A line-following robot needs its two front sensors held under the chassis, whose underside is 98 mm above the floor and has two M4 threads, 24 mm to each side of the middle. The line sensor hangs from two M3 screws at the same spacing, reaches 23 mm down from its mounting face and must clear the floor by 25 mm; the range sensor looks ahead from 17 mm in front of the M4 threads, with its centre 73 mm above the floor, two M3 screws 37 mm apart and a lead that leaves backward from its middle. Together they weigh under 100 g, the aisle is flat and covered, and five are made a year.

The line sensor's depth and clearance put its mounting face at 23 + 25 = 48 mm. That leaves a 50 mm drop from the chassis with an upright face in front, which is a channel open to the rear. One strip of 3.04 mm 5052 sheet, 70 wide, gives it with two bends and no joint.

The flanges are 28 deep. Their holes sit 17 mm behind the front face, clear of the 4 mm bends. The upper holes are 4.5 mm and the lower ones 3.4, on the same lines. This matters in assembly: before the line sensor is fitted, a straight 2.5 mm key passes up through the lower holes to the M4 button screws in the upper flange.

The front face is tapped M3 for the range sensor, six turns in this sheet, so no nuts are needed behind it. A 10 mm hole between the threads lets the lead through.

The model, in build123d:

```python
"""Sensor bracket. Hangs the line sensor over the floor, and the range sensor on its front; x from its front face, z from the floor."""

from build123d import *

THIN, MEDIUM, THICK = 1.52, 3.04, 4.76  # aluminium sheet
BEND_R = {THIN: 1.6, MEDIUM: 4.0, THICK: 6.4}
CLEAR = {3: 3.4, 4: 4.5, 5: 5.5, 6: 6.6}
CHASSIS_Z = 98
SENSOR_X, SENSOR_W, SENSOR_FLANGE, SENSOR_LOW, SENSOR_SCREW_Y = 285, 70, 28, 48, 24
RANGE_Z, RANGE_HOLES = 73, 37
X, Y, Z = Vector(1, 0, 0), Vector(0, 1, 0), Vector(0, 0, 1)


def at(point, z=Z, x=None):
    """A place at point whose z axis runs along z."""
    z = Vector(z).normalized()
    return Plane(origin=point, z_dir=z, x_dir=x or (Y if abs(z.X) > 0.9 else X - z * z.X)).location


def bent_strip(plane, thickness, *path):
    """The section of a bent sheet. The path is one of its faces with sharp corners; the metal lies to its left."""
    path, radius = [Vector(p) for p in path], BEND_R[thickness]
    ways = [(b - a).normalized() for a, b in zip(path, path[1:])]
    lefts = [Z.cross(way) for way in ways]
    other = [p + (a + b) * (thickness / (1 + a.dot(b))) for p, a, b in zip(path, [lefts[0], *lefts], [*lefts, lefts[-1]])]
    with BuildSketch(plane) as section:
        Polygon(*path, *other[::-1], align=None)
        for k in range(1, len(path) - 1):
            inner, outer = (other[k], path[k]) if ways[k - 1].cross(ways[k]).Z > 0 else (path[k], other[k])
            fillet(section.vertices().sort_by_distance(outer)[0], radius + thickness)
            fillet(section.vertices().sort_by_distance(inner)[0], radius)
    return section.sketch


SIDES = (1, -1)
SENSOR_HOLES = [(SENSOR_X - SENSOR_FLANGE / 2 - 3, side * SENSOR_SCREW_Y) for side in SIDES]

with BuildPart() as bracket:
    extrude(bent_strip(Plane.XZ, MEDIUM, (-SENSOR_FLANGE, SENSOR_LOW), (0, SENSOR_LOW), (0, CHASSIS_Z), (-SENSOR_FLANGE, CHASSIS_Z)),
            SENSOR_W / 2, both=True)
    with Locations([(x - SENSOR_X, y, CHASSIS_Z) for x, y in SENSOR_HOLES]):
        Hole(CLEAR[4] / 2, 5)
    with Locations([(x - SENSOR_X, y, SENSOR_LOW) for x, y in SENSOR_HOLES]):
        Hole(CLEAR[3] / 2, 5)
    with Locations([at((0, side * RANGE_HOLES / 2, RANGE_Z), X) for side in SIDES]):
        Hole(1.5)
    with Locations(at((0, 0, RANGE_Z), X)):
        Hole(5)

result = bracket.part
```
